Springs open an awning's left arm by pulling a cable round this fitting, which joins the outer arm tube to the elbow. Datum: the elbow pin's axis at mid-height.

- Pin 16 mm, in two flanged bushes, 18 mm outside, 17 long with a 1 mm flange. They turn in a fork with a 50.4 mm gap, whose floor is 39 mm from the pin.
- Opening: 0 to 160.5 degrees.
- Cable: two 5 mm legs, 13 mm apart, with a loop round a headed 8 mm pin. Together they pull 3.1 kN shut and must give 105 Nm. They wrap half a turn when shut.
- The tube's centre line is 34 mm to one side of the datum and 9 mm above. The pin is rolled 14.5 degrees to it and leans 6 degrees. Tube bore 40 × 65 mm, oval, ending 62 mm short of the pin; M6 side screws 25 mm in.
- When shut, a flat rail wall stands 36 mm from the tube's centre line, on the side away from the pin.
- Bending load: 330 Nm.
- 2,000 a year.

105 Nm from 3.1 kN asks for a 34 mm lever. The groove's floor is therefore at 31.5 mm radius, half a cable less. The groove is 18 mm wide for both legs and runs 210 degrees: the half turn wrapped when shut, plus run-off at each end. An 8 mm hole, 16 mm deep, takes the loop's pin on the side away from the incoming cable, so the cable still reaches it with the arm open.

The shape is forged in 6061-T6, with 3 degrees of draft from one parting at mid-height, then machined and powder-coated. The drum is 47.5 mm high, so with its bush flanges it runs in the fork with 0.9 mm of play. Its 37.5 mm radius clears the fork's floor by 1.5 mm.

The lower flank of the 74 mm high body is sloped 14.5 degrees to lie along the rail's wall, about 9 mm clear. Left upright, its bottom edge would come within about 2 mm. The spigot is 55 mm long, with 0.15 mm all round for adhesive.

CAD program (CadQuery, mm):

```python
"""Left drum."""

from math import cos, radians, sin, tan
import cadquery as cq

arm_length, arm_w, arm_h, arm_wall = 1486, 45, 70, 2.5
elbow_roll = 14.5
elbow_lean = 6
elbow_offset, elbow_drop = 34, 9  # the offset is also the cable's lever
elbow_butt = 62
elbow_spigot = 55
spigot_screw = 25
spigot_tap = 14
spigot_w, spigot_h = arm_w - 2 * arm_wall - 0.3, arm_h - 2 * arm_wall - 0.3
forge_draft = 3
forge_r = 3
body_w = 54
body_from = 44
eye_h = 47.5
fork_h = 74
bush_d = 18
cable_d, groove_w, groove_cutter, groove_from, groove_arc = 5, 18, 50, 110, -210
post_d = 8
post_depth = 16


def to_elbow(hand):
    """From the pin at a section's eye to the elbow pin."""
    return (
        cq.Location((arm_length, 0, 0), (1, 0, 0), hand * elbow_roll)
        * cq.Location((0, -hand * elbow_offset, 0), (0, 1, 0), elbow_lean)
        * cq.Location((0, 0, -elbow_drop))
    )


def outline(points, radius=0):
    """A face from corners (x, y) or (x, y, radius)."""
    sketch = cq.Sketch().polygon([p[:2] for p in points + points[:1]])
    for x, y, r in [(*p, radius)[:3] for p in points]:
        if r:
            sketch.reset().vertices(cq.NearestToPointSelector((x, y, 0))).fillet(r)
    return sketch.reset()


def forged(face, thickness):
    """A shape with draft to both sides of the parting at z = 0."""
    return (
        cq.Workplane()
        .placeSketch(face)
        .extrude(thickness / 2, taper=forge_draft)
        .faces(">Z")
        .edges()
        .fillet(forge_r)
        .mirror("XY", union=True)
    )


def spigot_plane(hand):
    """Where a section's tube butts on its elbow fitting; z runs into the tube, and x across its width."""
    butt = cq.Plane(origin=(arm_length - elbow_butt, 0, 0), xDir=(0, 1, 0), normal=(-1, 0, 0))
    return to_elbow(hand).inverse * cq.Location(butt)


def make_fitting(forging, butt, spigot_length):
    """A forging with its spigot milled and tapped."""
    spigot = cq.Workplane(cq.Plane(butt)).slot2D(spigot_h, spigot_w, 90).extrude(spigot_length)
    milled = cq.Workplane(cq.Plane(butt)).rect(100, 120).extrude(spigot_length + 20).cut(spigot)
    fitting = forging.cut(milled)
    for s in (1, -1):
        side = butt * cq.Location((s * spigot_w / 2, 0, spigot_screw), (0, 1, 0), 90 * s)
        fitting = fitting.cut(cq.Workplane(cq.Plane(side)).circle(3).extrude(-spigot_tap))
    return fitting


near, far_side, stub = elbow_offset - body_w / 2, elbow_offset + body_w / 2, -elbow_butt - elbow_spigot - 6.5
drum_r = elbow_offset - cable_d / 2


def drum_forging():
    r = elbow_offset + 3.5
    eye = forged(outline([(r, r, r - 0.5), (-r, r, r - 0.5), (-r, -12, 6), (-60, -12, 6), (-60, -54, 6), (-24, -r, 6), (r, -r, r - 0.5)]), eye_h)
    body = forged(outline([(stub, -far_side), (-body_from, -far_side), (-body_from, -near), (stub, -near)], 6), fork_h)
    # this flank lies along the shut rail's seat
    flank = (fork_h / 2 * tan(radians(elbow_roll)) - far_side, -fork_h / 2, forge_r)
    seat = outline([(-far_side, 0), flank, (-elbow_offset, -fork_h / 2), (-elbow_offset, -fork_h), (-far_side, -fork_h)])
    return eye.union(body).cut(cq.Workplane("YZ").placeSketch(seat).extrude(stub))


def polar(radius, angle):
    """A point about the drum's axis."""
    return radius * cos(radians(angle)), radius * sin(radians(angle))


# the cable groove, with the cutter's run-out at both ends
groove_to = groove_from + groove_arc
groove = (
    cq.Workplane()
    .moveTo(*polar(drum_r, groove_from))
    .threePointArc(polar(drum_r, groove_from + groove_arc / 2), polar(drum_r, groove_to))
    .tangentArcPoint(polar(drum_r + groove_cutter, groove_to), relative=False)
    .tangentArcPoint(polar(drum_r + groove_cutter, groove_from), relative=False)
    .tangentArcPoint(polar(drum_r, groove_from), relative=False)
    .close()
    .extrude(groove_w / 2, both=True)
)
bush = cq.Workplane().circle(bush_d / 2).extrude(eye_h, both=True)
post = cq.Workplane("XZ", origin=(0, -drum_r, 0)).circle(post_d / 2).extrude(-post_depth)

result = make_fitting(drum_forging(), spigot_plane(-1), elbow_spigot).cut(groove).cut(bush).cut(post)
```
